This part closes the roof and rear of the steel box round a withdrawable 12 kV breaker's drive, and carries its three poles (x from the truck's middle, y back from the front beam, z up from the wheel flanges). Side plates (outer faces x ±292) and four 4 mm partitions (left faces x -183, -51, 45, 177) end inside it at y 170 and z 478; the floor's top is z 52, its rear edge y 405. The poles stand on z 115 at x 0 and ±210, y 322, each with four M10 threads on 94 x 104 mm, a 20 mm rod through its middle that is adjusted from behind, and an upward push of 3,100 N; before each, at y 178, a 30 mm spring hangs from two 5 mm lugs. On the roof sit a cable elbow (34.5 mm spigot at x -116, y 38; two M4 screws from below at x -137, y 22 and 54) and the front cover's edge (two M4 screws at x ±268, y 20); 1,500 a year, indoors.

Roof, wall, pole deck and rear wall are one 4 mm S235 sheet, laser cut and folded four times. No weld seam then runs along the corners that carry the poles' 3,100 N each.

Below z 272 the wall leans back toward the deck. Straight down at y 170 it would cut through the springs, which reach y 178 + 15 = 193.

The deck has a 60 mm hole for each rod, 20 mm clear all round, and twelve 11 mm holes for the poles' M10 screws. Windows of 70 x 28 mm in the rear wall let spanners in to the rods' lower ends.

Slots 0.2 mm wider than the partitions and lugs place these for welding. The sheet is 588 mm wide, so it overhangs each side plate by 2 mm, which gives the fillet weld a ledge. The roof also has a 35 mm hole and two 4.5 mm holes for the elbow, and two M4 threads for the cover; the wall has three 13 x 19 mm slots.

The part in CadQuery (millimetres):

```python
"""Back. Roof, back wall, slope, pole deck and rear wall in one sheet."""

import math
import cadquery as cq


def polar(radius, angle, centre=(0, 0)):
    return (centre[0] + radius * math.cos(math.radians(angle)), centre[1] + radius * math.sin(math.radians(angle)))


def heading(a, b):
    return math.degrees(math.atan2(b[1] - a[1], b[0] - a[0])) % 360


PLATE_T = 5  # the springs' lugs
FRAME_T, FRAME_HALF, FRAME_LOW, FRAME_TOP = 4, 294, 48, 482
FRAME_FRONT, FRAME_BACK, FRAME_REAR, KINK_Z, DECK_Y, DECK_Z = 9, 174, 405, 272, 217.5, 115
FLOOR_Z = FRAME_LOW + FRAME_T
PARTITION_X = (-183, -51, 45, 177)  # left faces
TENON_L = 20
TENON_PLAY = 0.2
ROOF_TENON = 110
WALL_TENON = 300
SLOPE_TENON = 190
BACK_LINE = [(FRAME_FRONT, FRAME_TOP - 2), (FRAME_BACK - 2, FRAME_TOP - 2), (FRAME_BACK - 2, KINK_Z), (DECK_Y - 2, DECK_Z - 2), (FRAME_REAR - 2, DECK_Z - 2), (FRAME_REAR - 2, FLOOR_Z)]
SLOPE_WAY = heading(*BACK_LINE[2:4]) + 90  # out through the back's slope
BACK_SLOT_Z = 432
TAB_X = 268
TAB_Y = 20
ELBOW_X = -147
ELBOW_Y = 38
ELBOW_DOWN = 31
ELBOW_SPIGOT = 34.5
ELBOW_SCREWS = [(10, -16), (10, 16)]
POLE_X = (-210, 0, 210)
POLE_Y = 322
POLE_SCREWS = [(sx * 47, sy * 52) for sx in (-1, 1) for sy in (-1, 1)]
SETTING_WINDOW, SETTING_WINDOW_Z = (70, 28), 83  # for the spanners
CLOSE_PAIR = (-2 * PLATE_T, PLATE_T)
ROOF_Z = FRAME_TOP - FRAME_T
INLET_X = ELBOW_X + ELBOW_DOWN


def across(y):
    """The plane (x, z) at y; it faces the front."""
    return cq.Workplane("XZ", origin=(0, y, 0))


def sheet_side(line, t, hand):
    """The corners (x, y, radius) of the left (hand 1) or right side of a sheet that is bent along its middle line."""
    ways = [heading(a, b) for a, b in zip(line, line[1:])]
    corners = [polar(t / 2, ways[0] + 90 * hand, line[0])]
    for point, before, after in zip(line[1:], ways, ways[1:]):
        turn = (after - before + 180) % 360 - 180
        corners.append((*polar(t / 2 / math.cos(math.radians(turn / 2)), before + turn / 2 + 90 * hand, point), t if turn * hand > 0 else 2 * t))
    return corners + [polar(t / 2, ways[-1] + 90 * hand, line[-1])]


def tenon_slots(plane, thick, *points):
    """For plates that stand across X; the points lie on their left faces."""
    return (
        plane.pushPoints([(x + thick / 2, y) for x, y in points])
        .rect(thick + TENON_PLAY, TENON_L + TENON_PLAY)
        .extrude(FRAME_T)
    )


def slope_y(z):
    """Where the inside of the back's slope is at height z."""
    (y0, z0, _), (y1, z1, _) = sheet_side(BACK_LINE, FRAME_T, -1)[2:4]
    return y0 + (y1 - y0) * (z - z0) / (z1 - z0)


# the bent sheet
corners = sheet_side(BACK_LINE, FRAME_T, 1) + sheet_side(BACK_LINE, FRAME_T, -1)[::-1]
back = cq.Workplane("YZ").polyline([c[:2] for c in corners]).close().extrude(FRAME_HALF, both=True)
for y, z, *radius in corners:
    if radius:
        back = back.edges(cq.selectors.NearestToPointSelector((0, y, z))).fillet(radius[0])

# holes in the deck
deck = cq.Workplane("XY", origin=(0, 0, DECK_Z))
back = back.copyWorkplane(deck).pushPoints([(x, POLE_Y) for x in POLE_X]).hole(60, FRAME_T)
back = (
    back.copyWorkplane(deck)
    .pushPoints([(x + dx, POLE_Y + dy) for x in POLE_X for dx, dy in POLE_SCREWS])
    .hole(11, FRAME_T)
)

# holes in the roof
roof = cq.Workplane("XY", origin=(0, 0, FRAME_TOP))
back = back.copyWorkplane(roof).pushPoints([(INLET_X, ELBOW_Y)]).hole(ELBOW_SPIGOT + 0.5, FRAME_T)
back = (
    back.copyWorkplane(roof)
    .pushPoints([(ELBOW_X + dx, ELBOW_Y + dy) for dx, dy in ELBOW_SCREWS])
    .hole(4.5, FRAME_T)
)
back = back.copyWorkplane(roof).pushPoints([(-TAB_X, TAB_Y), (TAB_X, TAB_Y)]).hole(4, FRAME_T)

# slots in the back wall, the roof and the slope
back = back.cut(
    across(FRAME_BACK).pushPoints([(x, BACK_SLOT_Z) for x in POLE_X]).slot2D(19, 13, 90).extrude(FRAME_T)
)
back = back.cut(tenon_slots(across(FRAME_BACK), FRAME_T, *[(x, WALL_TENON) for x in PARTITION_X]))
back = back.cut(
    tenon_slots(cq.Workplane("XY", origin=(0, 0, ROOF_Z)), FRAME_T, *[(x, ROOF_TENON) for x in PARTITION_X])
)
slope = cq.Workplane(
    cq.Plane(origin=(0, slope_y(SLOPE_TENON), SLOPE_TENON), xDir=(1, 0, 0), normal=(0, *polar(1, SLOPE_WAY)))
)
back = back.cut(tenon_slots(slope, PLATE_T, *[(x + dx, 0) for x in POLE_X for dx in CLOSE_PAIR]))

# windows in the rear wall
back = back.cut(
    across(FRAME_REAR)
    .pushPoints([(x, SETTING_WINDOW_Z) for x in POLE_X])
    .rect(*SETTING_WINDOW)
    .extrude(FRAME_T)
    .edges("|Y")
    .fillet(5)
)

result = back
```
